Needed: the piece that locks an exchangeable camera payload into the bay under a drone's nose.

- The payload hangs from a plate 2 mm thick. The plate's rear edge lies on a ledge. Its nose is pushed up against a flat block, 42 mm wide, that reaches 12 mm back from the bay's front wall.
- The block has two M3 inserts facing down, 28 mm apart and 7 mm behind the wall.
- The plate's front edge is 5 mm behind the wall and has open slots, 3.4 mm wide, at the inserts.
- With this piece off, the plate must be free to slide 3 mm forward and drop.
- The payload weighs 0.8 kg, and half of it rests on the nose: 4 N.
- Room below the plate: 8 mm.
- It is taken off outdoors with one hex key. Yearly need: 150.

A plain clamping bar does this job. Two M3 x 12 screws draw it up under the plate's nose and press the plate against the block. Because they pass through the plate's open slots, they also stop it from sliding forward off its ledge.

The bar is 42 mm long like the block, 11 mm wide and 5 mm thick. Centred on the screws, it reaches 7.5 mm under the plate. With 5 mm of bar and 2 mm of plate, 5 mm of each screw are left for the insert.

At 4 N strength hardly matters, so it is printed in ASA, which stands sun and rain. It is printed with its clamping face down on the bed. That face comes out flat, and the 1 mm chamfer round the outer edges needs no support. The two 3.4 mm holes let the screws find their inserts easily.

The model, in build123d:

```python
"""Payload catch, the way up that it hangs in the bay: turn it over to print it.

The origin is the middle of the clamping face, halfway between the screws. CATCH_Y is the screws' place in the aircraft, and does not move the part.
"""

from build123d import *

CATCH, CATCH_Y, CATCH_PITCH = (42, 11, 5), -122, 28
UP = (0, 0, 1)
HANGING = (Align.CENTER, Align.CENTER, Align.MAX)


def facing(point, way=UP):
    """A place whose z axis points that way: the face that a screw's head bears on, or the mouth of a hole."""
    return Plane(origin=point, z_dir=way).location


def bolts(place, spots, z=0, way=UP):
    return [place * facing((x, y, z), way) for x, y in spots]


def holes(places, diameter, depth):
    with Locations(*places):
        Cylinder(diameter / 2, depth, align=HANGING, mode=Mode.SUBTRACT)


HERE = Location()
CATCH_SPOTS = [(side * CATCH_PITCH / 2, CATCH_Y) for side in (1, -1)]

with BuildPart() as catch:
    Box(*CATCH, align=HANGING)
    chamfer(catch.edges().group_by(Axis.Z)[0], 1)
    holes(bolts(HERE, [(x, 0) for x, _ in CATCH_SPOTS]), 3.4, CATCH[2])

result = catch.part
```
